- Supports the second side of a robot's bending wrist in one beam of the forearm fork, and keeps weld dust out of the bearing.
- Distances along the pivot axis, from the fork's middle.
- Beam: 60 mm bore, from 59 to 68 mm; eight M3 threads on 70 in its outer face.
- Bearing 30 x 42 x 7, pressed on the wrist's sleeve from outside, from 62 to 69 mm. A reducer in the other beam already fixes the wrist sideways.
- Lip seal 32 x 45 x 6, to run on the sleeve between 53 and 62 mm. Screw heads on the sleeve reach 53 mm and turn with the wrist.
- The wrist has a 62 mm recess facing the beam.
- A belt runs outside, from 85 mm, in a room that a sealed cover closes against weld dust.
- About 200 N radial; ±120° of swing.

Two parts must not both fix the wrist sideways, so this bearing has to slide. Its 42 mm seat runs on past the ring in both directions, with no shoulder.

Seal, bearing and the 60 mm spigot need to share one axis. I turn the cap from 6061 bar and cut all three in one chucking. At 200 N aluminium is ample.

The spigot reaches in to 54 mm, 5 mm past the beam and into the wrist's recess. That makes room for the seal from 54 to 60 mm, in front of the bearing, and stays 1 mm off the turning screw heads.

Outside, a 78 mm flange 8 mm thick takes eight M3 x 16 screws, which enter the beam 8 mm. Their heads end at 79 mm, clear of the belt. The bore is open to the outside, so the bearing can be pressed onto the sleeve once the cap is in.

The part in build123d (millimetres):

```python
"""Bearing cap."""

import math
from functools import cache
from types import SimpleNamespace as Sizes
from build123d import *

LEAD = 0.8  # lead-in of bores
PLAY = 0.03  # a spigot is this much under its bore
CLEAR = {2: 2.4, 3: 3.4, 4: 4.5, 5: 5.5, 6: 6.6, 8: 9, 10: 11, 12: 13.5}
PIVOT_OUT = 68
WRIST_UNIT = Sizes(od=78, flange=8, pcd=70, screws=8, thread=9, body=60, output=52, out_z=24, out_pcd=36, spigot=20, shaft=8, shaft_l=26, ratio=50)
PIVOT_BEARING = (30, 42, 7)
PIVOT_SEAL = (32, 45, 6)
CAP_END_Y, CAP_FLANGE = 54, 8


def rod(d, z0, z1, mode=Mode.ADD):
    """A cylinder from z0 to z1 at each current location."""
    with Locations((0, 0, (z0 + z1) / 2)):
        Cylinder(d / 2, abs(z1 - z0), mode=mode)


def bore(d, z0, z1):
    rod(d, z0, z1, Mode.SUBTRACT)


def half_section(*points):
    """(radius, z) points, to revolve about Z."""
    with BuildSketch(Plane.XZ) as section:
        Polygon(*points, align=None)
    return section.sketch


@cache
def turned(*points):
    with BuildPart() as solid:
        revolve(half_section(*points), Axis.Z)
    return solid.part


def seat(d, z0, z1):
    """A bore from its mouth at z0 to z1, with a lead-in."""
    r, way = d / 2, math.copysign(LEAD, z1 - z0)
    add(turned((0, z0), (r + LEAD, z0), (r, z0 + way), (r, z1), (0, z1)), mode=Mode.SUBTRACT)


def circle(pcd, count, start=None):
    """Points of a bolt circle; they straddle the axes unless a start is given."""
    start = 180 / count if start is None else start
    return [polar(pcd / 2, start + 360 * k / count) for k in range(count)]


def polar(r, angle):
    return r * math.cos(math.radians(angle)), r * math.sin(math.radians(angle))


spigot, y0, y1 = (WRIST_UNIT.body - PLAY) / 2, CAP_END_Y, PIVOT_OUT + CAP_FLANGE
with BuildPart() as cap:
    revolve(half_section((0, y0), (spigot - 0.5, y0), (spigot, y0 + 0.5), (spigot, PIVOT_OUT), (WRIST_UNIT.od / 2, PIVOT_OUT), (WRIST_UNIT.od / 2, y1), (0, y1)), Axis.Z)
    seat(PIVOT_BEARING[1], y1, y0)  # the outer ring floats: the bend reducer alone locates the wrist
    seat(PIVOT_SEAL[1], y0, y0 + PIVOT_SEAL[2])
    with Locations(*circle(WRIST_UNIT.pcd, WRIST_UNIT.screws)):
        bore(CLEAR[3], PIVOT_OUT, y1)

result = cap.part
```
